Locking pliers hold flywheels and sprockets by two round pins, one standing on each jaw, so 40,000 pins are needed a year. Each must enter an 8 mm hole and push on its side with up to 1,670 N, acting as far as 8 mm above the jaw. The jaw is a hardened plate 4 mm thick, with a 6.5 mm hole countersunk at 90° to 7 mm on the pin's side. On the far side the plate is flat for 9 mm round the hole's centre. The pin must never work loose or turn out, and it is used in oily, damp workshops.

The hole in the work fixes the outside: I head the pin at 7.9 ± 0.08 mm, so with 8 µm of nickel it stays within 8.00 mm. It stands 10 mm high, with a 0.8 mm rounded end to find the hole.

Below the shoulder a 6.45 mm shank fills the plate, and its tail is peened to a head 9 mm across and 1.5 mm high. Peening also swells the shank tight, which a screwed pin would not do. A 0.3 mm radius at the root sits in the countersink and keeps the shoulder flat on the plate.

At 8 mm up, the load bends the shank to 1,670 × 8 / 26.3 ≈ 510 MPa. So the pin is cold headed from 23MnB4 and its skin induction hardened to 38 HRC, past the root. The tail stays soft for peening.

The model, in CadQuery:

```python
"""Holding pin."""

import cadquery as cq

PLATE = 4                                  # thickness of the jaw
PIN_D, PIN_HEIGHT = 7.9, 10                # 8 +0/-0.2 once plated, to enter 8 mm flywheel holes
PIN_SHANK = 6.45
PIN_ROOT = 0.3
PEEN_D, PEEN_HEIGHT = 9, 1.5

pin = (
    cq.Workplane("XZ")
    .moveTo(0, PIN_HEIGHT)
    .lineTo(PIN_D / 2 - 0.8, PIN_HEIGHT)
    .tangentArcPoint((0.8, -0.8))
    .lineTo(PIN_D / 2, 0)
    .lineTo(PIN_SHANK / 2 + PIN_ROOT, 0)
    .tangentArcPoint((-PIN_ROOT, -PIN_ROOT))
    .lineTo(PIN_SHANK / 2, -PLATE)
    .lineTo(PEEN_D / 2, -PLATE)
    .lineTo(PEEN_D / 2, -PLATE - PEEN_HEIGHT + 1)
    .tangentArcPoint((-1, -1))
    .lineTo(0, -PLATE - PEEN_HEIGHT)
    .close()
    .revolve(360, (0, 0, 0), (0, 1, 0))
)

result = pin
```
